This is the lowest plate of a 0.75 kg training quadcopter. Four arms are clamped on top of it. Datum: centre of the rotor pattern, nose toward -y.

- Motors at (±93, ±70.5). Each arm, 15 mm wide, runs inward from its motor at 12° to straight across, toward y = 0.
- On each arm's axis, M3 bolts 73.5 and 84 mm from the motor. Two 2.5 mm dowels, fixed in this plate, set the arm's angle: 75 mm in and 4.7 mm to the left (looking outward, from above), 82.5 mm in and 4.7 mm to the right.
- M3 post screws at x = ±22.5, y = -80, 0 and 87.
- M3 board screws on a 30.5 mm square centred at (0, -27).
- A 15 x 1.5 mm strap passes down both sides of a 35 mm wide battery at y = 35.
- Each arm lifts with 11 N at its motor.
- Dry use; 200 a year.

The plate has to place 18 screws and eight dowels accurately and otherwise weigh little. It is flat, so I rout it from 1.5 mm 7075-T6 sheet and anodise it black.

The dowel holes are 2.48 mm for a press fit on 2.5 mm pins; the screw holes are 3.2 mm. The body is 52 mm wide. Where the arms leave it, shoulders run out to 29 mm from the centre line at the front and 31 mm at the rear, to carry more of each arm's underside. The corner posts get round lobes of 5 mm radius, which leave 3.4 mm of metal round each hole.

Rounded windows along the middle, between the screw groups, take out about 14 g. Metal stays in side rails and in cross webs at the arm roots, where each arm brings 11 N x 79 mm = 0.87 N m about the middle of its bolts. The strap slots are 2.4 mm wide and 18.4 mm long.

The model, in build123d:

```python
"""Bottom plate."""

from math import atan2, cos, degrees, radians, sin
from build123d import *

BOTTOM_T = 1.5
MOTOR_X, MOTOR_Y = 93, 70.5
SWEEP = 12  # of the arms, from straight across
ROTORS = {"front left": (-1, -1), "front right": (1, -1), "rear right": (1, 1), "rear left": (-1, 1)}
M3_CLEAR = 3.2
ARM_BOLTS = (73.5, 84)
ARM_PINS = ((75, 4.7), (82.5, -4.7))  # along and across; two dowels set each arm's angle
PIN_SEAT = 2.48
POST_X = 22.5
POST_Y = (-80, 0, 87)
BOTTOM_W, BOTTOM_FRONT, BOTTOM_REAR, LOBE_R = 52, -82, 88, 5
SHOULDERS = [(26, -69), (29, -64), (29, -49), (26, -42), (26, 28), (31, 50), (31, 65), (26, 73)]
LIGHTENING = [(-73, 32, 12), (-27, 38, 20), (-27, 22, 32), (8, 36, 28), (34, 26, 16), (75, 32, 16)]  # place, width, length
STRAP_Y, STRAP_W, STRAP_T = 35, 15, 1.5
SLOT_W = 2.4  # takes the strap
CORNER_R = 2
STACK_Y = -27
STACK_HOLES = 30.5
BATTERY = (35, 75, 29)  # width, length, height
SIDES = (-1, 1)


def polar(centre, radius, angle):
    return centre[0] + radius * cos(radians(angle)), centre[1] + radius * sin(radians(angle))


def both_sides(points):
    return [(side * x, y) for side in SIDES for x, y in points]


def heading(rotor):
    sx, sy = ROTORS[rotor]
    return degrees(atan2(sy * sin(radians(SWEEP)), sx * cos(radians(SWEEP))))


def station(rotor, z=0.0):
    """On a motor's axis, with x outward along its arm."""
    sx, sy = ROTORS[rotor]
    return Location((sx * MOTOR_X, sy * MOTOR_Y, z), (0, 0, heading(rotor)))


REAR_AXIS = (MOTOR_X, MOTOR_Y)
POSTS = both_sides([(POST_X, y) for y in POST_Y])
BOLTS = both_sides([(x, way * y) for way in SIDES for x, y in (polar(REAR_AXIS, -u, SWEEP) for u in ARM_BOLTS)])
STACK_CORNERS = both_sides([(STACK_HOLES / 2, way * STACK_HOLES / 2) for way in SIDES])
STACK = [(x, STACK_Y + y) for x, y in STACK_CORNERS]
PINS = [tuple((station(rotor) * Pos(-u, v)).position)[:2] for rotor in ROTORS for u, v in ARM_PINS]
STRAP_SLOTS = both_sides([((BATTERY[0] + STRAP_T) / 2 + 0.2, STRAP_Y)])


def sharp(sketch):
    """The corners of a sketch at which its outline kinks."""
    corners = []
    for corner in sketch.vertices():
        ways = [e.tangent_at(end) for e in sketch.edges() for end in (0, 1) if (e @ end - Vector(corner)).length < 1e-4]
        if len(ways) == 2 and abs(ways[0].dot(ways[1])) < 0.9995:
            corners.append(corner)
    return corners


with BuildPart() as plate:
    with BuildSketch() as plan:
        half = [(BOTTOM_W / 2, BOTTOM_FRONT), *SHOULDERS, (BOTTOM_W / 2, BOTTOM_REAR)]
        Polygon(*half, *[(-x, y) for x, y in half[::-1]], align=None)
        with Locations(*both_sides([(POST_X, POST_Y[0]), (POST_X, POST_Y[2])])):
            Circle(LOBE_R)
        fillet(sharp(plan.sketch), CORNER_R)
        for y, width, length in LIGHTENING:
            with Locations((0, y)):
                RectangleRounded(width, length, 2 * CORNER_R, mode=Mode.SUBTRACT)
        with Locations(*STRAP_SLOTS):
            SlotCenterToCenter(STRAP_W + 1, SLOT_W, rotation=90, mode=Mode.SUBTRACT)
    extrude(amount=BOTTOM_T)
    with Locations(*POSTS, *BOLTS, *STACK):
        Hole(M3_CLEAR / 2)
    with Locations(*PINS):
        Hole(PIN_SEAT / 2)

result = plate.part
```
